On the left side of a robot-shaped kiosk's head, seen from the front, this part houses a loudspeaker and pulls the front and rear head shells together where they meet.

Datum: a point in the plane of the head's seam, 216 mm out from the kiosk's middle and about 27 mm outside the head's surface.

- Fits the curved head without a visible gap.
- Speaker: 40 mm round, 12 mm deep, facing outward at the datum.
- Grille: a 72 mm disc that closes the outer end.
- Two M4 threads lie behind the shells, 27 mm in front of the seam and 27 mm behind it. Their axes leave the head level with the datum, and rise about 5° outward. A key must reach these screws through the grille.
- The speaker's lead leaves the head 10 mm in front of the datum and 14 mm below it.
- Load: 110 N from a hand. 100 a year.

Both sides are free curves: a smooth swelling outside and the head's own shape inside. At a hundred a year I print it in ABS, then sand and paint it. It stands on the flat grille seat, the one flat on its outside.

The outside is lofted through ovals that narrow to 78 x 76 mm at the seat, so the 72 mm grille has a margin all round. The inside is cut to the head with 0.3 mm to spare. Where it would run out to a feather edge, 1.5 mm is trimmed off.

The speaker sits in a pocket of 40.4 mm, 13 mm deep, with a 5 mm hole behind it for the lead.

Each M4 screw goes down an 8.5 mm well to a seat 8 mm above the head. One screw holds each shell, so the ear bridges the seam and clamps both.

The part in build123d (millimetres):

```python
"""Left ear. Its origin is the brief's datum, with x to the front, y upward and z outward.

The head's skin is worked out in the kiosk's coordinates, with y to the back and z up from the floor.
"""

import math
from bisect import bisect
from build123d import *

FRONT, REAR = -1, 1  # the way along y that each half faces
LEFT = -1
STANDING = (Align.CENTER, Align.CENTER, Align.MIN)
HANGING = (Align.CENTER, Align.CENTER, Align.MAX)
CLEAR = {3: 3.4, 4: 4.5, 5: 5.5, 6: 6.6, 8: 9}  # ISO 273 medium holes
BOND = 0.15  # half the room between ear and head


def tan(degrees):
    return math.tan(math.radians(degrees))


TORSO = [(700, 141, 146, 2.0, 146, 2.0), (767, 152, 151, 2.0, 151, 2.0), (880, 171, 156, 2.15, 157, 2.25), (980, 186, 159, 2.3, 170, 2.6),
         (1080, 193, 159, 2.45, 182, 3.0), (1180, 196, 155, 2.5, 187, 3.1), (1300, 195, 142, 2.5, 179, 3.1), (1400, 184, 122, 2.5, 140, 2.7),
         (1500, 166, 98, 2.5, 104, 2.5)]
TORSO_END = 1420  # above this the torso runs out inside the head
HEAD_Z, HEAD_A, HEAD_B = 1481, 187, 164
HEAD = {FRONT: (178, 8), REAR: (152, 2.3)}  # depth and fullness
NECK_BLEND = 70
DRAFT = 3
FACE_Y = -134
FACE_TILT = 9
EAR = [(160, 1320, 1554, 61), (184, 1345, 1551, 61), (197, 1381, 1545, 58), (206, 1407, 1537, 53), (213, 1428, 1523, 45), (216, 1436, 1514, 38)]
EAR_X = 216
EAR_Z = 1475
EAR_RIM = 1.5  # taken off the feather edge against the head
EAR_SCREW_Y = 27
EAR_SEAT = 8
EAR_SINK_D = 8.5
SPEAKER_D, SPEAKER_H, SPEAKER_WIRE = 40, 12, (-10, -14)


def drill(d, depth):
    Cylinder(d / 2, depth, align=HANGING, mode=Mode.SUBTRACT)


def between(rows, level):
    """The sizes at a level, on a fair curve through the rows."""
    k = min(max(bisect([row[0] for row in rows], level) - 1, 0), len(rows) - 2)
    a, b, c, d = rows[max(k - 1, 0)], rows[k], rows[k + 1], rows[min(k + 2, len(rows) - 1)]
    step = c[0] - b[0]
    t = min(max((level - b[0]) / step, 0), 1)
    return [q + t * t * (3 - 2 * t) * (r - q) + step * t * (1 - t) * ((1 - t) * (r - p) / (c[0] - a[0]) - t * (s - q) / (d[0] - b[0]))
            for p, q, r, s in zip(a[1:], b[1:], c[1:], d[1:])]


def clear_of_skin(x, y, z, side):
    """Positive outside the skin: the torso's sections and the head's barrel, blended at the neck, with draft from the seam."""
    out = side * y
    lean = out * tan(DRAFT)
    wide, *halves = between(TORSO, z)
    deep, n = halves[:2] if side == FRONT else halves[2:]
    torso = (abs(x / (wide - lean)) ** n + (max(out, 0) / deep) ** n) ** (1 / n)
    deep, n = HEAD[side]
    if side == FRONT:
        deep *= 1 + (z - HEAD_Z) * tan(FACE_TILT) / FACE_Y
    head = (math.hypot(x / (HEAD_A - lean), (z - HEAD_Z) / (HEAD_B - lean)) ** n + (max(out, 0) / deep) ** n) ** (1 / n)
    torso, head = (torso - 1) * HEAD_B + max(z - TORSO_END, 0) ** 2 / HEAD_B, (head - 1) * HEAD_B
    return min(torso, head) - max(NECK_BLEND - abs(torso - head), 0) ** 3 / (6 * NECK_BLEND ** 2)


def outward(point, side):
    x, y, z = point
    return Vector(*(clear_of_skin(x + i, y + j, z + k, side) - clear_of_skin(x - i, y - j, z - k, side) for i, j, k in ((0.5, 0, 0), (0, 0.5, 0), (0, 0, 0.5))))


def on_skin(start, way, side, under=0.0):
    """Where a line from inside meets the skin, or a face that lies so far under it."""
    start, way, near, far = Vector(start), Vector(way).normalized(), 0.0, 230.0
    for _ in range(20):
        middle = (near + far) / 2
        point = start + way * middle
        inside = clear_of_skin(*point, side) < (-under * outward(point, side).length if under else 0)
        near, far = (middle, far) if inside else (near, middle)
    return point


def patch(plane, wide, high, under):
    """The part of the skin, or of a face under it, that lies ahead of a rectangle on the plane."""
    def spot(u, v):
        start = plane.from_local_coords((u, v, 0))
        return on_skin(start, plane.z_dir, FRONT if (start + plane.z_dir).Y < 0 else REAR, under)
    across, along = (2 * math.ceil(size / 16) for size in (wide, high))
    return Face.make_surface_from_array_of_points([[spot(wide * (i / across - 0.5), high * (j / along - 0.5)) for i in range(across + 1)] for j in range(along + 1)])


def seam_plane(side, z):
    """A plane through the seam, square to it, with x outward and y toward the back."""
    point = on_skin((0, 0, z), (side, 0, 0), FRONT)
    normal = outward(point, FRONT)
    x_dir = Vector(normal.X, 0, normal.Z).normalized()
    return Plane(point, x_dir, x_dir.cross(Vector(0, 1, 0)))


def across_seam(plane, y, under=0.0):
    return on_skin(plane.from_local_coords((-60, y, 0)), plane.x_dir, FRONT if y < 0 else REAR, under)


def ear_screw(side, face):
    plane = seam_plane(side, EAR_Z)
    return Plane(across_seam(plane, face * EAR_SCREW_Y), z_dir=plane.x_dir)


def ear_plane(side):
    return Plane((side * EAR_X, 0, EAR_Z), (0, side, 0), (side, 0, 0))


side = LEFT

own = ear_plane(side)
with BuildPart() as part:
    for x, bottom, top, wide in EAR:
        with BuildSketch(Plane((0, (bottom + top) / 2 - EAR_Z, x - EAR_X))):
            Ellipse((top - bottom) / 2, wide, rotation=90)
    loft()
    head = patch(own.offset(-140).shift_origin(own.from_local_coords((0, -36, -140))), 144, 256, -2 * BOND)
    add(max(part.solid().split(own.to_local_coords(head), Keep.ALL), key=lambda s: s.center().Z), mode=Mode.REPLACE)
    rim = [Vector(p.X, p.Y) for p in part.faces().sort_by(Axis.Z)[0].outer_wire().positions([k / 48 for k in range(48)])]
    with BuildSketch():
        with BuildLine():
            Spline(*(p - p.normalized() * EAR_RIM for p in rim), periodic=True)
        make_face()
    extrude(amount=-100, mode=Mode.INTERSECT)
    drill(SPEAKER_D + 0.4, SPEAKER_H + 1)
    with Locations((side * SPEAKER_WIRE[0], SPEAKER_WIRE[1])):
        Hole(2.5)
    with Locations(*(own.location.inverse() * ear_screw(side, face).offset(EAR_SEAT).location for face in (FRONT, REAR))):
        Hole(CLEAR[4] / 2)
        Cylinder(EAR_SINK_D / 2, 40, align=STANDING, mode=Mode.SUBTRACT)

result = part.part
```
